Two of these stand across each axle of the robot and carry both wheels' suspension; 1,200 a year. Datum: the floor on the centreline, x sideways, z up.

- Keel plate at z = 41, M4 screws at x = ±13. Deck at 147, screws at ±22.
- Arm pivots at (±28, 49) and (±28, 115): 6 mm studs in flanged bushes, 8 outside, 7 long.
- Two ties to the partner, 8 mm spigots 7 long, at (0, 52) and (0, 134).
- On the outer one of each pair, two shocks, M5 at (±38, 138). Each is 22 thick, has its axis 7 off the outer face and runs down to (±73, 49).
- On one of the four, two M5 bumper posts at (±12, 114).
- Motor leads cross near (0, 85), plugs first.

A 500 N knock puts up to 1,600 N on a pivot and about 1,400 N along the shock. It sits in road spray.

Pivots, ties and shock must keep their places relative to each other, so I mill all their holes in one setting, in one 6061 plate, and anodise it.

It is 8 thick: room for a 7 mm bush or spigot, and for M4 threads in its edges, tapped 11 deep. On the bush, the knock is 1,600 / (6 x 7) = 38 MPa. That is high for plastic, even for a moment, so it needs a test.

The outline is 92 wide at the top, to back the shocks' screws. Below, it narrows to 74. That leaves 5 mm outside the pivot bores and lets each shock, which is thicker than its offset from the face, pass about 5 mm clear of the edge.

A window 44 by 42 passes the leads with their plugs and leaves 15 mm of plate on each side. Both shock holes and the post holes are in every piece, so one part serves all four places.

CAD program (build123d, mm):

```python
"""Bulkhead, drawn lying flat: x is sideways, y the height over the floor, z runs through the plate."""

from build123d import *

FLOOR_Z = 150
BUSH_D = 8
INNER_X = 28
LOWER_Z = 49
UPPER_Z = 115
BULKHEAD_T = 8
SHOCK_HEAD = (38, 138)
SKID_Z = 36
SKID_T = 5
DECK_T = 3
BELLY_Z, DECK_Z = SKID_Z + SKID_T, FLOOR_Z - DECK_T
SKID_SCREW_X = 13
DECK_SCREW_X = 22
STAYS = [(s * 12, 114) for s in (-1, 1)]
AXLE_TIES = [(0, 52), (0, 134)]
UP = (Align.CENTER, Align.CENTER, Align.MIN)


def stack(rows, at=(0, 0)):
    """A drafted solid through rounded rectangles: rows of (z, width, length, corner radius)."""
    with BuildPart() as solid:
        for z, width, length, r in rows:
            with BuildSketch(Plane.XY.offset(z)), Locations(at):
                RectangleRounded(width, length, r)
        loft(ruled=True)
    return solid.part


def outline(corners):
    """A polygon through corners (x, y), or (x, y, fillet radius)."""
    ahead = sum(a[0] * b[1] - a[1] * b[0] for a, b in zip(corners, [*corners[1:], corners[0]])) > 0
    with BuildSketch() as sketch:
        Polygon(*[c[:2] for c in (corners if ahead else corners[::-1])], align=None)
        for x, y, r in (c for c in corners if len(c) == 3):
            fillet(sketch.vertices().sort_by_distance((x, y, 0))[0], r)
    return sketch.sketch


def mirrored(corners):
    """The corners of a right half, followed by those of the left."""
    return [*corners, *[(-c[0], *c[1:]) for c in corners[::-1]]]


def pierce(places, d, low, high, frame=Location()):
    """Holes in the part being built, along a frame's z from low to high."""
    with Locations(*[frame * Pos(x, y, low) for x, y in places]):
        Cylinder(d / 2, high - low, align=UP, mode=Mode.SUBTRACT)


def window(at, width, length, r, low, high, frame=Location()):
    """A round-cornered opening in the part being built."""
    add(frame * stack([(low, width, length, r), (high, width, length, r)], at), mode=Mode.SUBTRACT)


def leg(frame, corners, t):
    """A flat of the piece being built: its outline, t thick, on a frame."""
    add(frame * Solid.extrude(outline(corners).face(), (0, 0, t)))


def facing(point, way):
    """A frame at a point, with its z that way."""
    return Plane(point, z_dir=way).location


PITCH = {2: 0.4, 3: 0.5, 4: 0.7, 5: 0.8, 6: 1}


def tapped(mouths, d, deep):
    """Blind tapped holes in the part being built, with the drill's hole under them; each mouth's z points out."""
    for mouth in mouths:
        pierce([(0, 0)], d, -deep, 0, mouth)
        pierce([(0, 0)], d - PITCH[d], -deep - 3, 0, mouth)


def lead_in(part, d, size=0.3):
    """Chamfers the mouths of the bores of that diameter."""
    chamfer(part.edges().filter_by(GeomType.CIRCLE).filter_by(lambda e: abs(e.radius - d / 2) < 1e-4 and e.is_closed), size)


BULKHEAD_MOUTHS = [facing((s * x, z, BULKHEAD_T / 2), (0, way, 0)) for x, z, way in ((SKID_SCREW_X, BELLY_Z, -1), (DECK_SCREW_X, DECK_Z, 1)) for s in (-1, 1)]
BULKHEAD_PIVOTS = [(s * INNER_X, z) for s in (-1, 1) for z in (LOWER_Z, UPPER_Z)]
BULKHEAD_SHOCKS = [(s * SHOCK_HEAD[0], SHOCK_HEAD[1]) for s in (-1, 1)]

waist, ear = INNER_X + 9, SHOCK_HEAD[0] + 8
with BuildPart() as plate:
    leg(Location(), mirrored([(waist, BELLY_Z, 5), (waist, UPPER_Z + 2, 10), (ear, UPPER_Z + 13, 6), (ear, DECK_Z, 3)]), BULKHEAD_T)
    window((0, 85), 44, 42, 8, 0, BULKHEAD_T)  # for the motor leads
    pierce([*BULKHEAD_PIVOTS, *AXLE_TIES], BUSH_D, 0, BULKHEAD_T)
    lead_in(plate, BUSH_D)
    pierce([*BULKHEAD_SHOCKS, *STAYS], 5, 0, BULKHEAD_T)
    tapped(BULKHEAD_MOUTHS, 4, 11)

result = plate.part
```
